Panel builders fit switchgear to a loose plate on the bench, then hang it in a wall enclosure as one unit. Positions are from the middle of the enclosure's back.
- Usable area: at least 480 x 850 mm, for gear 180 mm deep and 130 kg in all.
- It hangs on four M8 studs at ±262.5, ±462.5 mm. Their 16 mm collars hold it 10 mm off the back. Toothed washers of 16 mm and nuts go on from the front.
- The studs' washers must bond it to earth.
- It enters through an opening of 558 x 958 mm.
- M8 wall bolts at ±277.5, ±477.5 mm must stay in reach of a socket with the plate in place.
- Indoors, in a sealed box.
- 20,000 a year.

I blank the plate from 2 mm galvanised DX51D and fold its four edges. The zinc needs no paint, so the toothed washers bite on bare metal and earth it.

At 550 x 950 mm it passes the opening with 4 mm to spare on each side. The gear's weight acts about 90 mm in front, a moment of 1,275 N x 0.09 m = 115 N·m, and the folds stiffen the sheet against it. They are 15 mm high and point forward, since only 10 mm is free behind.

The folds stop 6 mm short of the studs' axes, so that a socket can pass them to the wall bolts. There the flat sheet ends in an 8.5 mm radius round each stud. Its edge stays 12.7 mm from the wall bolt's axis, enough for a socket 25 mm across.

The holes are 10.5 mm, so a stud may stand 1.25 mm out of place, and its collar then still carries at least 1.5 mm of sheet all round.

The part in OpenSCAD (millimetres):

```openscad
// Mounting plate. The origin is the middle of its own back, 10 mm in front of the enclosure's back; y points up and z to the front.

$fn = 96;
eps = 0.01;

BACK_STUDS = [525, 925];
PLATE_W = 550;
PLATE_H = 950;
PLATE_T = 2;
PLATE_FOLD = 15;
PLATE_HOLE = 10.5;
PLATE_FLAT = [PLATE_W - 4 * PLATE_T, PLATE_H - 4 * PLATE_T];
PLATE_CORNER = (PLATE_FLAT[0] - BACK_STUDS[0]) / 2;  // round the studs, which leaves room for a socket on the wall bolts
FOLD_X = BACK_STUDS[0] / 2 - 6;
FOLD_Y = BACK_STUDS[1] / 2 - 6;

// Upright section with its two lower corners rounded.
module trough(width, bottom, top, r) {
    hull() {
        for (x = [-1, 1])
            translate([x * (width / 2 - r), bottom + r])
                circle(r);
        translate([-width / 2, bottom + r])
            square([width, top - bottom - r]);
    }
}

// The inside radius of each bend is one thickness.
module bent_strip(size, t) {
    difference() {
        trough(size, 0, PLATE_FOLD, 2 * t);
        trough(size - 2 * t, t, PLATE_FOLD + eps, t);
    }
}

module flat_plate() {
    linear_extrude(PLATE_T)
        difference() {
            offset(r = PLATE_CORNER)
                square([PLATE_FLAT[0] - 2 * PLATE_CORNER, PLATE_FLAT[1] - 2 * PLATE_CORNER], center = true);
            for (x = [-1, 1], y = [-1, 1])
                translate([x * BACK_STUDS[0] / 2, y * BACK_STUDS[1] / 2])
                    circle(d = PLATE_HOLE);
        }
}

module plate() {
    union() {
        flat_plate();
        rotate([90, 0, 0])
            linear_extrude(2 * FOLD_Y, center = true)
                bent_strip(PLATE_W, PLATE_T);
        rotate([90, 0, 90])
            linear_extrude(2 * FOLD_X, center = true)
                bent_strip(PLATE_H, PLATE_T);
    }
}

plate();
```
